- End cover of a frameless motor inside a robot joint. It holds the rotor's rear bearing and carries a brake and a circuit board.
- Datum: the motor can's end face; positive is away from the motor.
- Can: bore 69.04, outside 85; eleven M4 tie screws on a 75 circle, at 30 degree steps with one place, at 180 degrees, left free for leads.
- Bearing 30 × 42 × 7, from −3 to +4. The brake's flat face presses on its outer ring.
- Windings reach to −3, between 53.6 and 65 across. A rotor collar 43 across reaches to −5.5.
- Brake: 2 N m, three M3 screws on a 54 circle. Board: four M3 studs, 6 long, on the 75 circle, at 45 degrees and every 90 from there; the can's end has holes for their tips.
- Four leads come out at radius 32.5: three side by side at the free place, one at 105 degrees.
- 3000 rpm; an 86 bore surrounds it.
- 180 a year.

The bearing has to sit partly inside the can, or the joint grows longer. It then begins where the windings end, so the cover is a disc with a small nose that dips into them and holds the bearing's lip.

The disc is 85 across and 4 thick at its rim. Inside the can it thickens to 6, and that 69 step centres it. This leaves 1 mm to the windings. The nose, 46 across, passes inside them and ends 1 before the rotor's collar.

The bearing drops into a 42 seat, 6.85 deep, against a 1.5 lip. The brake clamps it there, so that no circlip is needed. A 7 wide ring may be up to 0.12 narrower, and in a seat 7 deep, level with the disc, it would lie loose by as much. So the brake has a recess in the disc, 0.15 deep and 61 across, 1 wider than the brake itself. Raising the seat's floor instead would push bearing and rotor 0.15 out of their place. From the recess to the lip the seat is held to 6.85, +0 / −0.03; every ring then stands 0.03 to 0.18 proud, and the brake clamps it.

The brake's 2 N m puts only 2 / 0.027 / 3 = 25 N sideways on each M3 screw, which friction under the brake carries. The threads bear the screws' tightening, about 2 kN each; that is under half of what strips 5 mm of M3 thread in 6061. The brake bears on the ring alone, with 3 × 2 = 6 kN: at a friction of 0.1 and a radius of 20 this holds 6000 × 0.1 × 0.02 = 12 N m, six times the brake's torque. It shears the lip at 6000 / (π × 42 × 1.5) = 30 N/mm², which is little for 6061. Board studs stand midway between tie screws. The leads get 5 mm holes, wide enough for rubber sleeves.

Seat and centring step are round one axis, so it is turned from 6061 bar, then drilled and tapped.

The model, in build123d:

```python
"""Large bearing shield. The motor can's end face, the brief's datum, lies at z = 36.5; z points away from the motor."""

import math
from collections import namedtuple
from types import SimpleNamespace
from build123d import *

ARM_Y, SHOULDER_Z = -154, 721
FOOT_Z = 601
UPPER_ARM = 360
FOREARM = 310
ELBOW_ANGLE, WRIST_1_ANGLE, WRIST_2_ANGLE, ROLL_ANGLE = 29, -25, -109, 5
ELBOW_REACH = 85
LARGE = SimpleNamespace(
    ring=105, belly=113, blend=8, face=-73, mouth=-60, branch=58, rear=50, slant=8, top=71, top_d=98, disc=82, ring_screw=4, ring_screws=16, ring_screw_z=5.5, cap_pcd=94, cap_screw=3,
    wall=4.5, spigot=90, spigot_bore=72, cup=10, pin=3, waist=78, waist_bore=70, rear_bore=86, rear_ring=9, cap_seat=8,  # housing and links
    mouth_bore=101, seat=-43, seat_ring=10, body=87, body_bore=66, flange=100.4, flange_pcd=92, flange_screw=3, flange_screws=12, flange_sunk=3.2, clamp_t=3, clamp_step=4.5,  # carrier
    roller=(50, 80, 13), roller_z=-53.5, roller_pcd=64.3, roller_d=4.9, web=96, web_z=-57, out_bore=24, out_pcd=40, out_screw=6, dowel=4, dowels=2, dowel_pcd=33,  # output
    gear=85, gear_z=-16, gear_w=10, gear_pcd=75, gear_hole=4.5, flex=63, flex_t=0.8, cam_hub=35, cam_hub_l=5.2,  # strain wave cup set 25
    boss=40, boss_z=-37.8, boss_t=5.3, boss_bore=20, boss_pcd=30, boss_screw=6, boss_screws=8,  # its flexspline's boss
    stator=69, stack_l=26, winding=5, stator_bore=51, rotor_bore=40, rim=2, lead_r=32.5, lead_angles=(169, 180, 191), motor_ways=10,  # motor
    can_end=36.5, pilot=2, tie_pcd=75, tie_screw=4, tie_hole=4.3, shield_end=40.5, nose=27, clip=(25.6, 4.6, 3.1), bore=18, bearing=(30, 42, 7), tube_bearing=(17, 23, 4), tube_bore=14, tube_pitch=1,
    brake=60, brake_l=14, brake_pcd=54, small_screw=3, standoff=20, board=84, bus_ways=4,
    lengths=dict(ring=16, cap=16, flange=20, out=20, boss=16, tie=65, brake=16, board=6, dowel=30))  # screws and pins
WRIST = SimpleNamespace(
    ring=76, belly=80, blend=6, face=-64, mouth=-53.5, branch=42, rear=35.5, slant=9, top=54, top_d=69, disc=56, ring_screw=3, ring_screws=12, ring_screw_z=4.25, cap_pcd=68, cap_screw=2.5,
    wall=4, spigot=64, spigot_bore=49, cup=8, pin=2.5, waist=66, waist_bore=58, rear_bore=62, rear_ring=8, cap_seat=5,  # housing and links
    mouth_bore=72.5, seat=-37.5, seat_ring=8, body=62, body_bore=45, flange=72, flange_pcd=66.5, flange_screw=2.5, flange_screws=8, flange_sunk=0, clamp_t=2.5, clamp_step=2.5,  # carrier
    roller=(30, 55, 10), roller_z=-45.5, roller_pcd=42.1, roller_d=3.8, web=68, web_z=-51, out_bore=14, out_pcd=22, out_screw=4, dowel=3, dowels=1, dowel_pcd=22,  # output
    gear=60, gear_z=-11.6, gear_w=6.5, gear_pcd=54, gear_hole=3.5, flex=43, flex_t=0.5, cam_hub=25, cam_hub_l=4.6,  # strain wave cup set 17
    boss=27.2, boss_z=-33, boss_t=3.6, boss_bore=11, boss_pcd=19, boss_screw=5, boss_screws=6,  # its flexspline's boss
    stator=50, stack_l=14, winding=4, stator_bore=35, rotor_bore=26, rim=1.6, lead_r=23, lead_angles=(180,), motor_ways=4,  # motor
    can_end=23, pilot=1.5, tie_pcd=54.5, tie_screw=2.5, tie_hole=2.7, shield_end=27, nose=18, clip=(17, 3.9, 2.4), bore=11, bearing=(25, 32, 4), tube_bearing=(10, 15, 4), tube_bore=7.5, tube_pitch=0.75,
    brake=42, brake_l=10.5, brake_pcd=37, small_screw=2.5, standoff=16, board=60, bus_ways=2,
    lengths=dict(ring=12, cap=12, flange=16, out=20, boss=12, tie=45, brake=12, board=6, dowel=20))  # screws and pin
ROLLER_PILOT = 3
CLAMP_GAP = 0.2
CLAMP_DRAW = 0.1
GEAR_HOLES = 12
STACK_Z = 2.5
WALL_GAP = 1
SHAFT_SEAL = (3.5, 4)
CODE_THREAD = 4
CODE_GAP = 1.3  # from the rings to the board: 0.9 of chip and 0.4 of air
SLEEVE = 5
THERMISTOR_ANGLE = 105
BRAKE_SUNK = 0.15  # the brake's recess; it leaves the large bearing's seat 6.85 deep, +0 / -0.03, and the narrowest ring is 6.88
PITCH = {2.5: 0.45, 3: 0.5, 4: 0.7, 5: 0.8, 6: 1, 8: 1.25, 10: 1.5}
TAP_DRILL = {2.5: 2.05, 3: 2.5, 4: 3.3, 5: 4.2, 6: 5, 8: 6.8, 10: 8.5}
UP, DOWN = (0, 0, 1), (0, 0, -1)
HANG = (Align.CENTER, Align.CENTER, Align.MAX)


def outline(points, plane=Plane.XY):
    """A face through (u, v) points. A third number rounds that corner, or chamfers it if negative."""
    if sum(a[0] * b[1] - a[1] * b[0] for a, b in zip(points, points[1:] + points[:1])) < 0:
        points = points[::-1]
    with BuildSketch(plane) as sketch:
        with BuildLine():
            Polyline([p[:2] for p in points], close=True)
        make_face()
        for u, v, *size in points:
            if size and size[0]:
                corner = sketch.vertices().sort_by_distance((u, v, 0))[0]
                fillet(corner, size[0]) if size[0] > 0 else chamfer(corner, -size[0])
    return sketch.sketch


def profile(points):
    """Half section of a round piece through (diameter, z) points."""
    return outline([(d / 2, *rest) for d, *rest in points], Plane.XZ)


def polar(r, angle, z=0):
    return (r * math.cos(math.radians(angle)), r * math.sin(math.radians(angle)), z)


def circle_of(pcd, count, z=0, start=0):
    return [polar(pcd / 2, start + 360 * k / count, z) for k in range(count)]


Bore = namedtuple("Bore", "at along d depth thread pilot sink reamed fine", defaults=(False, 0, 0, False, 0))


def plain(places, along, d, depth):
    return [Bore(at, along, d, depth) for at in places]


def tapped(places, along, size, depth, blind=False):
    return [Bore(at, along, size, depth, True, blind * (depth + 3 * PITCH[size])) for at in places]


def mouth(hole, back=0):
    """The place of a screw in a hole: z points out of it."""
    return Plane(Vector(hole.at) - Vector(hole.along) * back, z_dir=-Vector(hole.along)).location


def drill(holes):
    """Cuts holes in the part that is being built."""
    for kind in dict.fromkeys(h[2:] for h in holes):
        d, depth, thread, pilot, sink, *_ = kind
        with Locations(*[mouth(h) for h in holes if h[2:] == kind]):
            Cylinder(d / 2, depth, align=HANG, mode=Mode.SUBTRACT)
            if thread and pilot:
                Cylinder(TAP_DRILL[d] / 2, pilot, align=HANG, mode=Mode.SUBTRACT)
            if sink:
                Cone(d / 2, sink / 2, (sink - d) / 2, align=HANG, mode=Mode.SUBTRACT)


ABOUT_TURN = Rot(0, 0, 180)


def branch_of(j, reach=None):
    """The shoulder of a housing's branch; z points out along its spigot."""
    return Plane((reach or j.branch, 0, 0), x_dir=UP, z_dir=(1, 0, 0)).location


UPPER_TUBE, FOREARM_TUBE = UPPER_ARM - 2 * LARGE.branch, FOREARM - ELBOW_REACH - WRIST.branch


def far_cup(j, length):
    """The forearm's faces the other way round."""
    return Pos(0, 0, length) * Rot(180, 0, 180 * (j is WRIST))


ELBOW_IN, ELBOW_OUT = ELBOW_ENDS = Pos(0, 0, LARGE.branch), branch_of(LARGE, ELBOW_REACH)
FOOT_H = SHOULDER_Z + LARGE.face - FOOT_Z
for size in (LARGE, WRIST):
    size.roller_top, size.hub_z = size.roller_z + size.roller[2], size.roller_z + ROLLER_PILOT + CLAMP_GAP
    size.flange_z = size.roller_z + size.clamp_step + CLAMP_DRAW
    size.boss_top, size.gear_top, size.stack_top = size.boss_z + size.boss_t, size.gear_z + size.gear_w, STACK_Z + size.stack_l
    size.wall_z, size.seal_d = size.gear_top + WALL_GAP, size.cam_hub + 2 * SHAFT_SEAL[0]
    size.nose_z, size.cam_z, size.cam_top = size.gear_z - 3, size.gear_z + 0.5, size.gear_top + size.cam_hub_l
    size.bearing_z, size.brake_top, size.board_z = size.shield_end - size.bearing[2], size.shield_end + size.brake_l, size.shield_end + size.standoff
    size.code_top = size.board_z - CODE_GAP
    size.tube_end = size.code_top - 1
    size.tube_bearing_z = size.tube_end - CODE_THREAD - 2 - size.tube_bearing[2]


def tie_spots(j, z):
    """The motor's leads take the place of the one at 180 degrees."""
    return circle_of(j.tie_pcd, GEAR_HOLES, z, 180)[1:]


def board_spots(j, z):
    return circle_of(j.tie_pcd, 4, z, 45)


def shield_profile(j):
    """The brake clamps the rotor bearing's outer ring, which stands proud of the brake's recess, against the lip."""
    lip, front, outer = j.bearing_z - 1.5, j.can_end - j.pilot, j.bearing[1]
    recess, floor = j.brake + 1, j.shield_end - BRAKE_SUNK
    nose = [(outer + 4, lip, -0.3), (outer + 4, front)] * (lip < front)
    return [(outer - 3, lip), *nose, (j.stator, front, -0.4), (j.stator, j.can_end), (j.gear, j.can_end, -0.3), (j.gear, j.shield_end, -0.3), (recess, j.shield_end), (recess, floor), (outer, floor, -0.3), (outer, j.bearing_z), (outer - 3, j.bearing_z)]


def brake_spots(j, z):
    return circle_of(j.brake_pcd, 3, z)


def sleeve_spots(j, z):
    return [polar(j.lead_r, angle, z) for angle in (*j.lead_angles, THERMISTOR_ANGLE)]


def shield_holes(j):
    rim, middle = j.shield_end - j.can_end, j.shield_end - j.can_end + j.pilot
    return (plain(tie_spots(j, j.shield_end), DOWN, j.tie_hole, middle) + plain(sleeve_spots(j, j.shield_end), DOWN, SLEEVE, middle)
            + tapped(brake_spots(j, j.shield_end), DOWN, j.small_screw, middle) + tapped(board_spots(j, j.shield_end), DOWN, j.small_screw, rim))


def cupped_on(spigot, j):
    """A joint's output, with its cup on that spigot."""
    return spigot * Pos(0, 0, -j.face)


def housed_in(cup, j):
    """A joint's housing, with its branch in that cup."""
    return cup * branch_of(j).inverse()


FOOT_AT = Pos(0, ARM_Y, FOOT_Z)
OUT_1 = cupped_on(FOOT_AT * Pos(0, 0, FOOT_H), LARGE)
JOINT_1 = OUT_1 * ABOUT_TURN
OUT_2 = cupped_on(JOINT_1 * branch_of(LARGE), LARGE)
JOINT_2 = OUT_2 * Rot(0, 0, 90)
UPPER_AT = JOINT_2 * branch_of(LARGE)
JOINT_3 = housed_in(UPPER_AT * far_cup(LARGE, UPPER_TUBE), LARGE)
OUT_3 = JOINT_3 * Rot(0, 0, ELBOW_ANGLE)
ELBOW_AT = OUT_3 * Pos(0, 0, LARGE.face) * ELBOW_IN.inverse()
FOREARM_AT = ELBOW_AT * ELBOW_OUT
JOINT_4 = housed_in(FOREARM_AT * far_cup(WRIST, FOREARM_TUBE), WRIST)
OUT_4 = JOINT_4 * Rot(0, 0, WRIST_1_ANGLE)
JOINT_5 = housed_in(OUT_4 * Pos(0, 0, WRIST.face), WRIST)
OUT_5 = JOINT_5 * Rot(0, 0, WRIST_2_ANGLE)
JOINT_6 = housed_in(OUT_5 * Pos(0, 0, WRIST.face), WRIST)
OUT_6 = JOINT_6 * Rot(0, 0, ROLL_ANGLE)
LARGE.joints, LARGE.outputs = [JOINT_1, JOINT_2, JOINT_3], [OUT_1, OUT_2, OUT_3]
WRIST.joints, WRIST.outputs = [JOINT_4, JOINT_5, JOINT_6], [OUT_4, OUT_5, OUT_6]
LARGE.cups = [at * Pos(0, 0, LARGE.face) for at in LARGE.outputs] + [UPPER_AT, UPPER_AT * far_cup(LARGE, UPPER_TUBE), FOREARM_AT]
WRIST.cups = [at * Pos(0, 0, WRIST.face) for at in WRIST.outputs] + [FOREARM_AT * far_cup(WRIST, FOREARM_TUBE)]
points = shield_profile(LARGE)
holes = shield_holes(LARGE)

with BuildPart() as piece:
    revolve(profile(points), Axis.Z)
    drill(holes)

result = piece.part
```
